A hub on a drone's camera gimbal is drawn onto the end of a hollow 15 mm shaft by one central bolt, and a 3.5 mm and a 2 mm lead must pass through the middle of that bolt side by side. The shaft has an M10 x 1 thread, 11 mm deep, in its end, which lies 0.5 mm below the hub's clamping face; the hub's bore is 15 mm and the well round it is at least 22 mm wide. The hub sits against a 19 mm ring round the shaft. The joint passes 0.46 N m by friction, and a hard landing puts a 190 N pull or a 22 N m bending moment on it. We use 300 bolts a year.

The leads need 5.5 mm side by side, and the bolt needs a socket for a key. One feature does both: a 6 mm hexagon broached right through. It leaves little wall, so I choose stainless 303, which is strong enough and turns well from bar. Left plain, both mouths of the hexagon would have sharp edges, which can chafe through the leads. So each mouth has a 90° countersink 7.5 mm across, deburred after broaching. It takes in the hexagon's corners, which are 6.9 mm across, and stays inside the shank's 8.6 mm end.

The head has to bridge the 15 mm bore and still drop into the 22 mm well. At 20 mm across it bears on a ring 2.5 mm wide, and it is 3 mm high. Holding 0.46 N m by friction takes about 0.46/(0.15 x 0.009) = 340 N of clamping, which a fine M10 thread gives easily.

The shank is 9 mm long, so it stays clear of the bottom of the 11 mm thread. Under the head is a relief 8.6 mm across, where the thread runs out. That is the weakest section, with 27 mm² left round the hexagon. Keeping 22 N m from tipping the hub about the 19 mm ring takes 22,000/9.5 = 2,300 N of clamping, or 86 MPa there.

The model, in build123d:

```python
"""Spindle bolt. The leads pass through its hexagon socket."""

from build123d import *

BOLT_L = 9
BOLT_HEAD = (20, 3)
BOLT_KEY = 6
BOLT_SINK = 7.5  # across each countersink, over the hexagon's corners
BOLT_PROFILE = [(0, -BOLT_L), (4.3, -BOLT_L), (5, 0.7 - BOLT_L), (5, -1.6), (4.3, -1.6), (4.3, 0), (BOLT_HEAD[0] / 2, 0), (BOLT_HEAD[0] / 2, BOLT_HEAD[1] - 0.5), (BOLT_HEAD[0] / 2 - 0.5, BOLT_HEAD[1]), (0, BOLT_HEAD[1])]


def outline(points, radius=0, plane=Plane.XY):
    with BuildSketch(plane) as sketch:
        with BuildLine():
            Polyline(*points, close=True)
        make_face()
        if radius:
            fillet(sketch.vertices(), radius)
    return sketch.sketch


def revolved(profile):
    revolve(outline(profile, plane=Plane.XZ), Axis.Z)


with BuildPart() as part:
    revolved(BOLT_PROFILE)
    with BuildSketch():
        RegularPolygon(BOLT_KEY / 2, 6, major_radius=False)
    extrude(amount=BOLT_L, both=True, mode=Mode.SUBTRACT)
    for z, way in ((BOLT_HEAD[1], -1), (-BOLT_L, 1)):  # 90° countersinks keep the leads off sharp edges; deburr after broaching
        with Locations(Plane((0, 0, z), z_dir=(0, 0, way)).location):
            Cone(BOLT_SINK / 2, BOLT_SINK / 2 - 1, 1, align=(Align.CENTER, Align.CENTER, Align.MIN), mode=Mode.SUBTRACT)

result = part.part
```
